Design the part that clamps a 381 mm carbon propeller onto its motor.

- The propeller's hub is 3 mm thick. Above it, the blade roots leave a round recess of 20.4 mm.
- Two M3 threads in the motor's bell, 6 mm deep, lie under the hub at 6 mm either side of the axis. The hub has clearance holes over them.
- The motor's shaft ends 0.5 mm below the hub's top face.
- It turns at 6,000 rpm, so it must be balanced, and nothing should stand up to catch grass or fingers.
- The propeller pulls up with 20 N. The motor's torque peaks at 0.72 N·m.
- Propellers are changed in the field with one hex key.
- 480 a year.

Carbon crushes under small screw heads, so the cap spreads their force over the hub. It is a disc 20 mm across, which fills the recess with 0.2 mm to spare all round. The shaft stops below the hub's face, so the disc needs no centre hole.

I turn it from 6061 bar and drill it. Two 3.2 mm holes at 12 mm centres are countersunk to 6.72 mm, the full head of an M3 countersunk screw, so the heads lie flush. The countersink is 1.76 mm deep. At 2.5 mm thick the disc keeps 0.74 mm of straight hole below it. An M3 x 10 screw then has 10 - 2.5 - 3 = 4.5 mm left for the bell.

If friction gave nothing, peak torque would load each screw with 0.72 / 0.012 = 60 N, which is little for M3. The two holes lie opposite each other, so the disc is balanced as made. The upper edge is chamfered 0.3 mm.

The part in FreeCAD (millimetres):

```python
"""Propeller cap."""

import FreeCAD as App
import Part
from FreeCAD import Vector

M3_CLEAR = 3.2
SUNK_HEAD = 6.72  # ISO 10642 M3
PROP_SCREWS = 12
CAP_D, CAP_T, CAP_EDGE = 20, 2.5, 0.3


def mirrored(*points):
    """Each point in all four quarters."""
    return sorted({(su * u, sv * v) for u, v in points for su in (1, -1) for sv in (1, -1)})


cap = Part.makeCylinder(CAP_D / 2, CAP_T)
cap = cap.makeChamfer(CAP_EDGE, [e for e in cap.Edges if e.CenterOfMass.z > CAP_T - 0.01])

sink_depth = (SUNK_HEAD - M3_CLEAR) / 2  # 90 degree countersink
for x, y in mirrored((PROP_SCREWS / 2, 0)):
    hole = Part.makeCylinder(M3_CLEAR / 2, CAP_T + 2, Vector(x, y, -1))
    sink = Part.makeCone(M3_CLEAR / 2, SUNK_HEAD / 2, sink_depth, Vector(x, y, CAP_T - sink_depth))
    cap = cap.cut(hole).cut(sink)

result = cap.removeSplitter()
Part.show(result)
```
